Two wheel carriers of an indoor robot rock 6.2 degrees each way on one fixed shaft across the base. Measured from its middle, the shaft sits in 16 mm bores of two support blocks between 112.2 and 132.2 mm on each side, held by an M6 set screw from below. Outside each block runs a carrier on PTFE-lined bushes of 16 mm bore, 27 mm long over their flanges, kept on by a 24 x 2 mm washer and an M8 x 16 screw in the shaft's end. The floor pushes up at the wheels, 182.5 mm from the middle, with up to 760 N on one side when the robot crosses a sill; we need 1,500 shafts a year, for dry indoor use.

Bending at the block's outer face sizes this shaft. The wheel load acts 50.3 mm further out, so 760 N gives 38,200 N mm. At 15.96 mm diameter that is 96 MPa; a 12 mm shaft would see 225 MPa, about the yield of the 303 stainless steel I use.

The steel needs no plating, which would upset the fit. The bar is turned and then ground, because the bushes' PTFE lining wants a fine surface. The diameter leaves 0.04 mm in the 16 mm bores.

A length of 319.6 mm leaves each carrier 0.6 mm of total end play once the washers are tight against the shaft's ends. Each end is tapped M8, 17 mm deep, for the 14 mm of screw that passes the washer. The tap holes stop 6.6 mm short of the blocks' faces, so the most loaded section stays solid. Small chamfers lead the shaft through the bores.

CAD program (CadQuery, mm):

```python
"""Cross shaft, along z from one end at z = 0; its middle, the brief's datum, is at z = 159.8."""

import cadquery as cq

TAP_DRILL = {3: 2.5, 4: 3.3, 5: 4.2, 6: 5, 8: 6.8, 10: 8.5}
BUSH_FLANGE = 1
POST_EDGE = 0.5
CHIP_ROOM = 4
BOGIE_X = 146
BOGIE_T = 25
BEAM = 16
BEAM_FIT = 0.04
BEAM_THREAD = (8, 17)
END_PLAY = 0.3
BEAM_END = BOGIE_X + BOGIE_T / 2 + BUSH_FLANGE + END_PLAY

post = (
    cq.Workplane("XY")
    .circle((BEAM - BEAM_FIT) / 2)
    .extrude(2 * BEAM_END)
    .faces("<Z or >Z")
    .edges()
    .chamfer(POST_EDGE)
)

d, depth = BEAM_THREAD
for end in ("<Z", ">Z"):
    post = post.faces(end).workplane().hole(d, depth)
    post = post.faces(end).workplane().hole(TAP_DRILL[d], depth + CHIP_ROOM)

result = post
```
